This part closes the input side of a grease-filled reducer in a robot's forearm and carries the outer end of its input shaft, which turns at up to 5,500 rpm under a belt pull of about 200 N. Take the reducer's outer face as datum. It has a centring recess 56 across and 2.2 deep, with a 51.5 bore below it, an O-ring in the face between 61 and 67 mm, and eight M4 screws on an 81 mm circle that also hold the reducer. A 6000 bearing (10 × 26 × 8) sits from 2 mm below the face to 6 above and must locate the shaft both ways. A ground 15 mm track on the shaft lies from 2 to 6 mm below, for a 15 × 21 × 3 lip seal. The reducer's rotor begins 6 mm below the face and the belt pulley's teeth 9 above. Grease has to go in and come out from the belt side, yet the belt must stay dry. 400 a year.

There are only 15 mm between rotor and pulley, and seal, bearing and flange all have to share them. I turn the housing from 6061-T6 in two chuckings, drill the flange on the mill and the grease ports in a jig. It is 14 mm long, which leaves 0.5 at each end.

The seal sits in a 21 mm bore in the nose, on the grease side. That bore is smaller than the bearing's 26.01 seat, so the step between them is the bearing's shoulder. On the other side a circlip in a groove 27.2 across and 1.3 wide holds it, and so the shaft is located both ways.

A spigot of 55.96 by 2 mm centres the housing in the recess. The flange is 90 across, to cover the O-ring and the screws, and 4 thick. Two M5 ports stand opposite each other on a 47 mm circle. They come out beside the 34 mm nose, straight into the grease, and take screw plugs.

CAD program (build123d, mm):

```python
"""J5 input housing.

z = 0 is the end of the nose in the grease, and +z looks toward the pulley.
The reducer's outer face, the brief's datum, lies at z = 5.5.
"""

import math
from typing import NamedTuple
from build123d import *

def polar(radius, angle):
    return radius * math.cos(math.radians(angle)), radius * math.sin(math.radians(angle))


def facing(way, x=0, y=0, z=0):
    """The plane through a point that looks along "+X", "-Y" and so on."""
    normal = Vector(*(float(way[0] + "1") * (axis == way[1]) for axis in "XYZ"))
    return Plane((x, y, z), x_dir=(0, 1, 0) if way[1] == "X" else (1, 0, 0), z_dir=normal)


def outline(plane, corners, radius=0):
    """A polygon with round corners."""
    with BuildSketch(plane) as shape:
        turn = sum(a[0] * b[1] - a[1] * b[0] for a, b in zip(corners, corners[1:] + corners[:1]))
        Polygon(*(corners if turn > 0 else corners[::-1]), align=None)
        if radius:
            fillet(shape.vertices(), radius)
    return shape.sketch.face()


def disc(plane, radius, at=(0, 0)):
    with BuildSketch(plane) as shape:
        with Locations(at):
            Circle(radius)
    return shape.sketch.face()


PITCH = {3: 0.5, 4: 0.7, 5: 0.8, 6: 1, 8: 1.25, 10: 1.5, 12: 1.75}
CLEARANCE = {3: 3.4, 4: 4.5, 5: 5.5, 6: 6.6, 8: 9, 10: 11, 12: 13.5}
HEAD_D = {3: 5.5, 4: 7, 5: 8.5, 6: 10, 8: 13, 10: 16, 12: 18}
LEAD_IN = 0.5
SLIP = 0.04  # comes off a made spigot or a shaft that slides into its seat
SEAT_6000 = 26.01
DRILL_POINT = 140


class Holes(NamedTuple):
    """Like holes whose mouths lie on a plane that looks out of the metal."""
    plane: Plane
    spots: list
    d: float
    depth: float
    kind: str = "drill"  # or "tap", "ream"
    through: bool = True
    sink: tuple = (0, 0)  # counterbore: diameter, depth
    fine: float = 0
    point: float = DRILL_POINT

    @property
    def pitch(self):
        return self.fine or PITCH[self.d]

    @property
    def drill_d(self):
        return self.d - self.pitch if self.kind == "tap" else round(self.d - 0.2, 1) if self.kind == "ream" else self.d

    @property
    def drill_depth(self):
        return self.depth + (0 if self.through else 2 * self.pitch if self.kind == "tap" else self.kind == "ream")


class Bolts(NamedTuple):
    """A group of cap screws; grip is what lies between their heads and the tapped face."""
    spots: list
    size: int
    length: int
    grip: float

    def tapped(self, plane, through=0):
        depth = through or math.ceil(self.length - self.grip + 1.5 * PITCH[self.size])
        return Holes(plane, self.spots, self.size, depth, "tap", bool(through))

    def clear(self, plane, sink=0, thick=0):
        return Holes(plane, self.spots, CLEARANCE[self.size], thick or self.grip + sink, sink=(HEAD_D[self.size] + 1, sink))


class Turned(NamedTuple):
    """A round piece along z: its outside and its bore as (diameter, z) from the bottom up."""
    outside: list
    inside: list = []

    @property
    def length(self):
        return self.outside[-1][1]

    @property
    def top(self):
        return facing("+Z", z=self.length)


def circle_of(diameter, count, start=0, without=()):
    angles = [start + 360 * k / count for k in range(count)]
    return [polar(diameter / 2, angle) for angle in angles if angle not in without]


def stepped(*steps, start=0, bore=False, edge=LEAD_IN):
    """(diameter, end) steps as a profile, with a chamfer on each corner that stands out."""
    out, way, profile = 1e9 if bore else 0, -1 if bore else 1, []
    sizes = [out, *(d for d, _ in steps), out]
    for before, (d, end), after in zip(sizes, steps, sizes[2:]):
        broken = lambda other: d and way * (d - other) > 3 * edge and end - start > 3 * edge
        profile += [(d - 2 * way * edge, start), (d, start + edge)] if broken(before) else [(d, start)]
        profile += [(d, end - edge), (d - 2 * way * edge, end)] if broken(after) else [(d, end)]
        start = end
    return profile


def bored(*steps, **how):
    return stepped(*steps, bore=True, **how)


def spun(profile):
    """The solid of a closed (diameter, z) profile about z."""
    with BuildPart() as solid:
        revolve(outline(Plane.XZ, [(d / 2, z) for d, z in dict.fromkeys(profile)]), Axis.Z)
    return solid.part


def turn(shape, mode=Mode.ADD):
    inside = shape.inside or [(0, shape.outside[0][1]), (0, shape.length)]
    add(spun(shape.outside + inside[::-1]), mode=mode)


def drill(*groups):
    for holes in groups:
        wide, deep = holes.sink
        profile = [(0, 0), (wide, 0), (wide, -deep), (holes.d, -deep)] if deep else [(0, 0), (holes.d, 0)]
        profile.append((holes.d, -holes.depth))
        if holes.through:
            profile.append((0, -holes.depth))
        else:
            point = holes.drill_d / 2 / math.tan(math.radians(holes.point / 2))
            profile += [(holes.drill_d, -holes.depth), (holes.drill_d, -holes.drill_depth), (0, -holes.drill_depth - point)]
        tool = spun(profile)
        with Locations(holes.plane), Locations(*holes.spots):
            add(tool, mode=Mode.SUBTRACT)


CHEEK_FLANGE = 90
J5_FLANGE_THICK = 7
J5_BOLTS = Bolts(circle_of(81, 8, 22.5), 4, 20, J5_FLANGE_THICK + 4)
BEARINGS = {"688": (8, 16, 5), "6000": (10, 26, 8), "6001": (12, 28, 8), "6815": (75, 95, 10), "6908": (40, 62, 12)}
CIRCLIP, CIRCLIP_GROOVE = (22, 27.2, 1.2), 1.3  # DIN 472 for a 26 mm bore: inside, outside, thickness
J5_SEAL = (15, 21, 3)
J5_BEARING_Z, J5_HOUSING_FLANGE = 3.5, (5.5, 9.5)
J5_CIRCLIP_Z = J5_BEARING_Z + BEARINGS["6000"][2]
J5_HOUSING = Turned(stepped((34, J5_BEARING_Z), (56 - SLIP, J5_HOUSING_FLANGE[0]), (CHEEK_FLANGE, J5_HOUSING_FLANGE[1]), (36, 14), edge=0.3),
                    bored((J5_SEAL[1], J5_BEARING_Z), (SEAT_6000, 14), edge=0.3))
SMALL_PLUG = (5, 8, 5)  # thread, head, length
J5_HOUSING_HOLES = J5_BOLTS.clear(facing("+Z", z=J5_HOUSING_FLANGE[1]), thick=4)
J5_PORTS = Holes(J5_HOUSING_HOLES.plane, circle_of(47, 2, 90), SMALL_PLUG[0], J5_HOUSING_FLANGE[1] - J5_BEARING_Z, "tap")  # grease in and out

with BuildPart() as housing:
    turn(J5_HOUSING)
    extrude(disc(Plane.XY.offset(J5_CIRCLIP_Z), CIRCLIP[1] / 2), CIRCLIP_GROOVE, mode=Mode.SUBTRACT)
    drill(J5_HOUSING_HOLES, J5_PORTS)

result = housing.part
```
